When a small robot falls on its side, its full cell holder must not slide into a wheel; this part has to stop it, at either end, against 150 N. Coordinates run rearward from the axle, sideways from the middle and up from the floor. The holder is 58 long across the robot, its front at x = 10.55 and its top at z = 51.7, and it slides in from the rear; rivets on its end walls begin at x = 16.9. The wheel hubs end 33.6 from the middle. Motor cans of 28 diameter, centred at x = -8, z = 37.5, reach out to 30 on both sides. The part is fixed to a frame wall 20 wide, whose rear face at x = 9.95 may be cut 8 deep, with an M3 x 10 screw at z = 42.5. Yearly need: 200.

Between the motor cans and the holder there is room for a thin bar only, so the part is a yoke: a bar 3.5 mm thick with a cheek at each end. The cheeks are 2.8 mm thick, stand 0.3 mm off the holder, end at x = 16.45 ahead of the rivets and stay 1.5 mm clear of the hubs.

A push of 150 N on a cheek acts about 5 mm behind the bar's middle. Where the bar leaves the frame it is 12 mm high, so it sees 750/24.5 + 150/42 = 34 MPa. Printed PETG bears about 35 along its layers. That is tight and needs a drop test. It also settles the print: on its edge, so that bar and cheeks bend along the layers.

Outside the frame the bar rises to the holder's top. A heel backs each corner and leans over the can, about 0.4 mm clear. Inside corners are rounded by 1.5 mm.

A 45° wedge in the middle passes the side load to the frame, and the screw's head sinks below the bar's face.

CAD program (build123d, mm):

```python
"""Holder stop. Drawn in its place, but with the middle of its bar on z = 0."""

from build123d import *

PLAY = 0.3  # between a printed face and what it takes
LEAD_IN = 0.4
HEAD_D = 5.5
CLEAR = 3.4
HEAD_ROOM = HEAD_D + 2 * PLAY
FLANGE_T = 3.6  # under a head, which leaves two diameters of thread in the plastic
FIT = 0.1  # a side, where one piece locates another
HOLDER_X, HOLDER_Z = 26.3, 40.7
HOLDER_W = 31.5
HOLDER_L = 58
HOLDER_H = 22
HOLDER_END = 1.5
CRADLE_W = 20
BAY_FRONT = HOLDER_X - HOLDER_W / 2 - 2 * PLAY
STOP_Z, STOP_H, STOP_T = 42.5, 12, 3.5
CHEEK_T, CHEEK_L = 2.8, 6.5  # the cheeks end short of the holder's rivets
HEEL_Y, HEEL_Z = 20, 40.5  # where the heel behind each cheek begins
STOP_KEY_W, STOP_KEY_H = 9, 3.5


def stop_plan():
    """The holder stop from above: a bar, a wedge key in its middle and a cheek at each end."""
    back, key = BAY_FRONT - STOP_T, STOP_KEY_W / 2
    inner, tip = HOLDER_L / 2 + PLAY, BAY_FRONT + CHEEK_L
    half = [(back - STOP_KEY_H, key), (back, key + STOP_KEY_H), (back, inner + CHEEK_T), (tip, inner + CHEEK_T), (tip, inner), (BAY_FRONT, inner)]
    with BuildSketch(mode=Mode.PRIVATE) as plan:
        Polygon(*[(x, -y) for x, y in half], *half[::-1], align=None)
        fillet(plan.vertices().filter_by_position(Axis.X, BAY_FRONT - FIT, BAY_FRONT + FIT), HOLDER_END)
        chamfer(plan.vertices().group_by(Axis.X)[-1], 2 * LEAD_IN)
    return plan.sketch


back, bar_top, top = BAY_FRONT - STOP_T, STOP_H / 2, HOLDER_Z + HOLDER_H / 2 - STOP_Z
ramp, end = CRADLE_W / 2 + PLAY, HOLDER_L / 2 + PLAY + CHEEK_T
with BuildPart() as stop:
    with BuildSketch(Plane.XY.offset(-bar_top)):
        add(stop_plan())
    extrude(amount=bar_top + top)
    with BuildSketch(Plane.YZ):  # beside the cradle the bar rises gently to the holder's top
        Polygon((-ramp, bar_top), (ramp, bar_top), (HEEL_Y, top), (-HEEL_Y, top), align=None)
    extrude(amount=BAY_FRONT, mode=Mode.SUBTRACT)
    for side in (-1, 1):  # a heel backs each corner, and leans over the motor's can
        with BuildSketch(Plane.XZ.offset(side * HEEL_Y)):
            Polygon((back, HEEL_Z - STOP_Z), (back, top), (back - STOP_KEY_H, top), (back - STOP_KEY_H, bar_top), align=None)
        extrude(amount=side * (end - HEEL_Y))
    with Locations(Plane((BAY_FRONT, 0, 0), z_dir=(1, 0, 0))):
        CounterBoreHole(CLEAR / 2, HEAD_ROOM / 2, STOP_T + STOP_KEY_H - FLANGE_T)

result = stop.part
```
